We need the cross-pieces that carry a small helicopter's fuel tank and, from below, its payload: two a machine, 24 a year.

Datum: the floor's top at mid-span. The piece lies on the 0.76 mm floor between two side frames, whose inner faces are 120 mm apart. Each frame has one 5.5 mm hole, 10 mm up. The floor has 6.6 mm holes 35 mm either side of the middle, where the payload's M6 screws come up. Crews will sometimes use screws that are too long, and the plastic tank is right above.

The tank rests, at most 22 mm up, on a rubber pad of 86 x 14 mm, 2 mm thick. A 25 mm wide strap must pass under the piece at mid-span.

At 3 g each M6 point pulls down with 37 N, and the tank presses with 45 N. Expect petrol drips.

The piece is a short beam between the frames that also offers two safe threads from below. I mill it from 6061-T6: 120 mm long, 20 high and 14 wide, the width of the pad.

Each end has an M5 thread, 10 mm up, for the frame's screw. The M6 threads are blind, 13 mm deep. Their drill stops 4.5 mm below the top, so a long screw meets metal and not the tank.

An arch 13 mm high and 54 mm wide at its foot lets the strap through. It leaves 7 mm of metal at mid-span, the weakest section. There the payload gives 37 × 25 = 925 N mm and the tank about 870. Over 14 × 7² / 6 = 114 mm³ that is 16 MPa, so the arch leaves strength to spare. Its inside corners have a 6 mm radius for the cutter.

The part in FreeCAD (millimetres):

```python
"""Tank saddle. The payload's threads are blind: too long a screw meets metal, not the tank."""

import FreeCAD as App
import Part
from FreeCAD import Vector

X, Y, Z = Vector(1, 0, 0), Vector(0, 1, 0), Vector(0, 0, 1)
PITCH = {3: 0.5, 4: 0.7, 5: 0.8, 6: 1.0, 8: 1.25, 10: 1.5}  # metric coarse threads
BIG_CUTTER_R = 6
SIDES = (-1, 1)


def drilled(shape, at, along, d, depth):
    return shape.cut(Part.makeCylinder(d / 2, depth, at, along))


def tapped(shape, at, along, d, depth):
    """A blind thread, with the tap drill running on beyond it."""
    pitch = PITCH[d]
    shape = drilled(shape, at, along, d, depth)
    return drilled(shape, at, along, round(d - pitch, 1), depth + 2.5 * pitch)


def mirrored(half):
    """The corners of a whole outline from those of its half at +y."""
    return [*half, *[(-y, z) for y, z in half[::-1]]]


LEG_BOLT_Y = 35
HALF = 60  # from the middle to the inside of a side frame
TANK_SADDLE_W = 14
TANK_SADDLE_H = 20
TANK_SADDLE_ARCH = 13
PAYLOAD_THREAD = 13


def saddle_block(width, high, arch, screws):
    arch_y = 22
    corners = mirrored([(HALF, high), (HALF, 0), (27, 0), (arch_y, arch)])
    points = [Vector(-width / 2, y, z) for y, z in corners]
    block = Part.Face(Part.makePolygon(points + points[:1])).extrude(X * width)

    # the arch's two upper corners, left round by the cutter
    arch_edges = [
        e for e in block.Edges
        if abs(abs(e.CenterOfMass.y) - arch_y) < 1e-4 and abs(e.CenterOfMass.z - arch) < 1e-4
    ]
    block = block.makeFillet(BIG_CUTTER_R, arch_edges)

    for side in SIDES:
        for x in screws:
            block = tapped(block, Vector(x, side * HALF, high / 2), Y * -side, 5, 11.5)
    return block


saddle = saddle_block(TANK_SADDLE_W, TANK_SADDLE_H, TANK_SADDLE_ARCH, [0])
for side in SIDES:
    saddle = tapped(saddle, Vector(0, side * LEG_BOLT_Y, 0), Z, 6, PAYLOAD_THREAD)

result = saddle
Part.show(result)
```
